Twenty-four control terminal modules stand side by side at the top of a breaker's cradle. This block closes the right end of the row and hangs it from a steel bracket. It carries about 0.5 kg (estimated) and the pull of wires. 230 V AC inside; indoors, −5 to 40 °C; 3,000 a year.

x from the middle, y from the cradle's front, z from the floor:

- Last module: open side at x = 114. Cover its body, y 31 to 85, z 365 to 416, and its rear fin, y 85 to 115, z 359 to 386.
- Tie rods: two M3 with nuts on the block's outside, at y/z 40/385.5 and 72/392.
- Bracket: front face y = 62, inner edge x = 116.2, M5 screw from the front at x 122, z 407.

Room: behind y = 66 a sheet edge stands at x = 117. The breaker's deck passes below, at z 361.2, or 358.2 under the fin.

Live terminals need an insulating end that resists flame and creeps little under clamped nuts. Moulded glass-filled, flame-retardant nylon does both.

The block starts as a wall 2 mm thick with the module's outline. It covers the last module's open side, and its fin screens the contact finger there. The wall ends at x = 116, 1 mm from the sheet edge, but only 0.2 mm from the bracket's edge. That is too little: twelve modules lie between the middle and this wall, and 0.05 mm more on each, which moulded nylon can well have, makes 0.6 mm. The bracket's designer is therefore asked to set its edge back by 0.8 mm, to x = 117. The grown row then still clears both edges by 0.4 mm.

A leg 18 mm deep stands on the outside of this wall, between the two tie rods, so both nuts stay accessible. It reaches out to x = 127 and down to z = 362, just above the moving deck. Its upper part is a tab 4 mm thick that lies against the bracket.

The tab's slot for the M5 screw is 5.5 mm wide and open at the outer side, so the mould needs no side core. Its closed end lies 1.05 mm from the screw, because the 0.25 mm of a plain clearance hole wouldn't let the row grow by 0.6 mm.

Pockets from both sides hollow the leg and leave mostly 2.5 mm walls. The one on the module's side goes through the wall, so it ends at z = 390.5, under a roof of 2.5 mm. An open top, 6.5 by 7.5 mm, would leave a way to the live contact finger: a hand couldn't pass, but a strand of wire or a thin screwdriver could.

The model, in build123d:

```python
"""Right end block. The origin lies at the brief's x = 114, y = 31, z = 372."""

import math
from functools import partial
from build123d import *

DRAFT = 0.6
CLEAR = {3: 3.4, 4: 4.5, 5: 5.5, 6: 6.6, 8: 9}  # clearance holes, ISO 273
BRACKET_X = 126.5
BRACKET_PITCH = 9
BRACKET_Y = 62
BRACKET_Z = 407
STRIP_WAYS, STRIP_PITCH, STRIP_Y, STRIP_Z = 24, 9.5, 31, 372
STRIP_HALF = STRIP_WAYS * STRIP_PITCH / 2
STRIP_RODS = [(9, 13.5), (41, 20)]


def heading(a, b):
    return math.degrees(math.atan2(b[1] - a[1], b[0] - a[0]))


O = (0, 0)


def outline(*corners):
    """A polygon; a third number rounds that corner."""
    points = [c[:2] for c in corners]
    if sum(a[0] * b[1] - b[0] * a[1] for a, b in zip(points, points[1:] + points[:1])) < 0:
        points.reverse()
    with BuildSketch() as s:
        Polygon(*points, align=None)
        for radius in sorted({c[2] for c in corners if len(c) > 2 and c[2]}):
            wanted = [c[:2] for c in corners if c[2:] == (radius,)]
            fillet([v for v in s.vertices() if any(math.dist((v.X, v.Y), p) < 1e-5 for p in wanted)], radius)
    return s.sketch


def rect(u0, u1, v0, v1, r=0):
    return outline((u0, v0, r), (u1, v0, r), (u1, v1, r), (u0, v1, r))


def disc(centre, d):
    with BuildSketch() as s:
        with Locations(centre):
            Circle(d / 2)
    return s.sketch


def slot(a, b, width):
    with BuildSketch() as s:
        with Locations(((a[0] + b[0]) / 2, (a[1] + b[1]) / 2)):
            SlotCenterToCenter(math.dist(a, b), width, rotation=heading(a, b))
    return s.sketch


PLANES = {"x": (Plane.YZ, 1), "y": (Plane.XZ, -1), "z": (Plane.XY, 1)}


def pad(axis, start, end, *sketches, taper=0, mode=Mode.ADD):
    """Extrudes sketches along an axis from start to end; with taper they narrow on the way."""
    plane, sign = PLANES[axis]
    base, length = plane.offset(sign * start), sign * (end - start)
    solids = []
    for face in (f for s in sketches for f in s.faces()):
        solid = Solid.extrude(base * face, base.z_dir * length)
        if taper:
            walls = [f for f in solid.faces() if abs(f.normal_at().dot(base.z_dir)) < 0.5]
            solid = solid.draft(walls, base, math.copysign(1, length) * taper)
        solids.append(solid)
    add(solids, mode=mode)


cut = partial(pad, mode=Mode.SUBTRACT)


def holes(axis, start, end, d, centres, taper=0):
    cut(axis, start, end, *[disc(c, d) for c in centres], taper=taper)


MODULE_FIN = [(54, 14, 2), (84, 4, 2), (84, -13, 2), (68, -13, 1), (65.5, -7, 1), (16, -7, 2), (7, 0)]
MODULE_EDGE = [O, (0, 22), (3, 23), (3, 33, 2), (17, 33), (17, 44, 2), (35, 44), (35, 40), (54, 40, 2), *MODULE_FIN]

face, z = BRACKET_Y - STRIP_Y, BRACKET_Z - STRIP_Z
x = BRACKET_X - BRACKET_PITCH / 2 - STRIP_HALF
with BuildPart() as p:
    pad("x", 0, 2, outline(*MODULE_EDGE))
    pad("x", 2, 13, outline((13, -10), (face, -10), (face, 43), (face - 4, 43), (face - 4, 21), (13, 21)), taper=DRAFT)
    cut("x", 0, 9.5, rect(15.5, face - 2.5, 8, 18.5), taper=DRAFT)  # roofed, as it is open to the live contact finger
    cut("x", 13, 4, rect(15.5, face - 2.5, -7.5, 5.5, 1), taper=1)
    cut("y", face - 5, face + 1, slot((x - 0.8, z), (x + 10, z), CLEAR[5]))  # lets the row grow by 0.6
    holes("x", 0, 2, 3.3, STRIP_RODS)

result = p.part
```
